A transformer's 10 kV supply cables end on three post insulators. Each post lies level, pointing away from the core, and needs a bracket to hold its foot.

The bracket stands on the flat top of a steel channel clamp, whose flange is 48 mm wide. Heights count from this top, depths from the flange's outer edge. The post's foot is 46 mm across, with one M10 thread in its middle. Its axis is 28.5 mm up, and its face lies 8 mm in from the edge.

The supply cable can pull down with 500 N, 138 mm out from the foot's face. The bracket is at earth potential, indoors and dry. Build 900 a year.

The post is a long lever, so bending at the bracket's foot decides the thickness. To the middle of a 10 mm plate the lever is 143 mm. With a plate 60 wide the stress is 500 x 143 / (60 x 10² / 6) = 72 MPa, which S235 carries easily. A 6 mm plate would see about 196 MPa, too close to yield.

I laser-cut the plate, weld its lower edge to the flange and paint it with the clamp. One 11 mm hole, 28.5 up, takes the post's M10 screw. The width backs the whole 46 mm foot with 7 mm to spare on each side. The foot's lower edge ends 5.5 above the flange, which leaves room for the weld in front. The plate is 68 high, with its top corners cut by 1.5.

The model, in OpenSCAD:

```openscad
// Post bracket, drawn lying flat: y is the height above the clamp's top, x = 0 is the post's axis.
// The back is z = 0; the post's foot sits on z = t, which lies 8 in from the flange's outer edge.

$fn = 96;

BASE_H = 40;
CORE_PAD_T = 10;
WINDOW_H = 540;
CORE_STEPS = [[145, 74], [135, 87], [125, 96], [110, 106], [95, 113], [75, 120], [50, 126]];  // sheet width, half depth of the stack
CORE_W = CORE_STEPS[0][0];
YOKE_SPAN = WINDOW_H + CORE_W;
LOWER_Z = BASE_H + CORE_PAD_T + CORE_W / 2;
UPPER_Z = LOWER_Z + YOKE_SPAN;
CLAMP_H = 100;
CLAMP_TOP = UPPER_Z + CLAMP_H / 2;
POST_Z = 886;
width = 60;
height = 68;
t = 10;
corner = 1.5;
hole = 11;  // M10, ISO 273, medium
hole_y = POST_Z - CLAMP_TOP;
eps = 0.01;

module outline() {
    polygon([
        [-width / 2, 0],
        [width / 2, 0],
        [width / 2, height - corner],
        [width / 2 - corner, height],
        [-width / 2 + corner, height],
        [-width / 2, height - corner]
    ]);
}

difference() {
    linear_extrude(t) outline();
    translate([0, hole_y, -eps]) cylinder(d = hole, h = t + 2 * eps);
}
```
